A turning shaft of 110 mm runs bare between a bearing cover and a gearbox, and a fixed pipe, 159 outside with a 4 mm wall, is to shroud it. Design the piece that holds this pipe square on the cover's flat face, which is 290 across. Six M12 screws on a 262 circle already hold the cover and can hold this piece too; midway between two of them, 102 from the centre, stands a grease nipple that must stay in reach of a grease gun. A shaft seal of 130 outside lies flush in the face. The shroud carries only its own weight and a knock; 40 are made a year.

A flat ring under the cover's own screws needs no fixings of its own. With so little load, 3 mm S235 is enough, cut by laser and powder coated once the pipe is welded on.

The outside matches the cover's 290. The bore is 151, the same as the pipe's, so the two run through without a step and the 130 seal stays clear. Six 13.5 holes take the M12 screws.

Round the nipple I cut a 22 hole, wide enough for the gun's coupler. Between it and the pipe's outside 11.5 mm of ring remains, which leaves room for the weld.

The model, in OpenSCAD:

```openscad
// Neck flange.

$fn = 360;

CLEAR_12 = 13.5;
COVER_D = 290;
COVER_CIRCLE = 262;
NIPPLE_X = 102;
NECK_GUARD_D = 159;
NECK_GUARD_WALL = 4;
SKIN_T = 3;

linear_extrude(SKIN_T)
    difference() {
        circle(d = COVER_D);
        circle(r = NECK_GUARD_D / 2 - NECK_GUARD_WALL);

        for (a = [30 : 60 : 330])
            rotate(a)
                translate([COVER_CIRCLE / 2, 0])
                    circle(d = CLEAR_12);

        translate([NIPPLE_X, 0])
            circle(d = 22);
    }
```
